A small quadcopter's anticlockwise rotors each carry two of these blades, 240,000 a year in all. Each blade swings freely on a shoulder screw 4.8 mm from the rotor's axis; the screw's shoulder is 2.8 mm across and 3.7 long, under a head 4.2 across and 1.3 high. The rotor is 140 mm across and turns at 6,700 rpm in hover and 10,200 at most, when each blade lifts 0.7 N. For storage both blades swing back along the arm. Measured from the motor's top face, the arm lies 4.3 mm below, and another arm passes 9.7 mm above when folded. Blades strike grass and twigs now and then.

Spin loads this blade far more than lift does. At about 1.2 g, with its centre about 32 mm from the rotor's axis, it pulls 0.0012 x 1068² x 0.032 = 44 N at full speed. Glass-filled nylon carries that and keeps its pitch, and moulding gives the twisted shape in one shot.

The blade reaches 65 mm from its screw. Its pitch falls from about 19 degrees near the root to 8.5 at the tip, since the tip moves faster. The chord is widest, about 17 mm, near the middle.

The section has a round nose and an arched back. Its trailing edge is 0.3 mm, but over most of the span it is already 0.8 thick 1.5 mm ahead of that edge, so the mould fills.

The root boss is 6.2 across and 5.2 high. Its bore leaves 0.2 mm of play round the shoulder and 0.2 under the head, so the blade swings out by itself. The screw's head lies sunk in the boss.

CAD program (CadQuery, mm):

```python
"""Blade B."""

import math
import cadquery as cq

CORE_DRAFT = 0.6
RUNNING_PLAY = 0.2
ROOT_D = 6.2
ROOT_HIGH = 5.2
SHOULDER_D = 2.8
SHOULDER_LONG = 3.7
HEAD_D = 4.2
BLADE = [(1.6, 2.1, 4.2, -2.1, 3.3, 1.5), (5, 4.2, 4.6, -4.2, 2.4, 1.4), (11, 6, 5.3, -6.7, 0.9, 1.35), (19, 7, 5.3, -8.6, -0.2, 1.25),
         (29, 6.9, 4.3, -9.5, -0.8, 1.15), (40, 6.2, 3.1, -9.3, -1.1, 1.05), (50, 5.2, 2, -7.9, -1, 0.95), (58, 4.2, 1.2, -5.9, -0.7, 0.9),
         (65, 3, 0.5, -3, -0.4, 0.9)]
BLADE_NOSE, BLADE_TAIL = 0.2, 0.3  # the lands at the round nose and at the trailing edge, where the mould parts
BLADE_FILL = (1.5, 0.8)  # this far from the trailing edge it is still this thick, so that it fills


def slope(degrees):
    return math.tan(math.radians(degrees))


def post(x, y, z0, z1, d, angle=CORE_DRAFT):
    """A round boss or core pin, d across at z0, that narrows toward z1."""
    high = abs(z1 - z0)
    cone = cq.Solid.makeCone(d / 2, d / 2 - high * slope(angle), high, cq.Vector(x, y, z0), cq.Vector(0, 0, z1 - z0))
    return cq.Workplane(obj=cone)


def boss(x, y, tip, root, d):
    """A boss that is d across at its tip, and grows toward its root."""
    return post(x, y, tip, root, d, -CORE_DRAFT)


def turned(points):
    """A half section (r, z), turned about z."""
    return cq.Workplane("XZ").polyline(points).close().revolve(360, (0, 0, 0), (0, 1, 0))


def aerofoil(x, lead_y, lead_z, trail_y, trail_z, thick):
    """One station of blade B: a round nose, an arched back and a nearly flat face, which run out to a thin trailing edge."""
    lead, trail = cq.Vector(x, lead_y, lead_z), cq.Vector(x, trail_y, trail_z)
    up, tail = cq.Vector(1, 0, 0).cross(lead - trail).normalized(), min(0.16, BLADE_FILL[0] / (trail - lead).Length)
    # Share of the chord, thickness and camber
    rows = [(0, BLADE_NOSE, 0), (0.012, 0.5, 0), (0.06, 0.35 + thick * 0.4, 0.05), (0.38, thick, 0.22), (1 - tail, BLADE_FILL[1], 0.08), (1, BLADE_TAIL, 0)]

    def skin(way):
        points = [lead + (trail - lead) * share + up * (camber + way * high / 2) for share, high, camber in rows]
        return cq.Edge.makeSpline(points, parameters=[0, 0.07, 0.18, 0.5, 0.85, 1])
    back, face = skin(1), skin(-1)
    return cq.Wire.assembleEdges([back, cq.Edge.makeLine(back.endPoint(), face.endPoint()),
                                  face, cq.Edge.makeLine(face.startPoint(), back.startPoint())])


def blade_bore():
    seat = SHOULDER_LONG - RUNNING_PLAY
    return boss(0, 0, seat, ROOT_HIGH + 1, HEAD_D + 0.25).union(post(0, 0, seat + 0.1, -1, SHOULDER_D + RUNNING_PLAY, -0.5))


r, waist = ROOT_D / 2, (BLADE[0][2] + BLADE[0][4]) / 2
blade = (
    cq.Workplane(obj=cq.Solid.makeLoft([aerofoil(*station) for station in BLADE]))
    .union(turned([(0, 0), (r - 0.05, 0), (r, waist), (r - 0.03, ROOT_HIGH - 0.2), (r - 0.23, ROOT_HIGH), (0, ROOT_HIGH)]))
    .cut(blade_bore())
)

result = blade
```
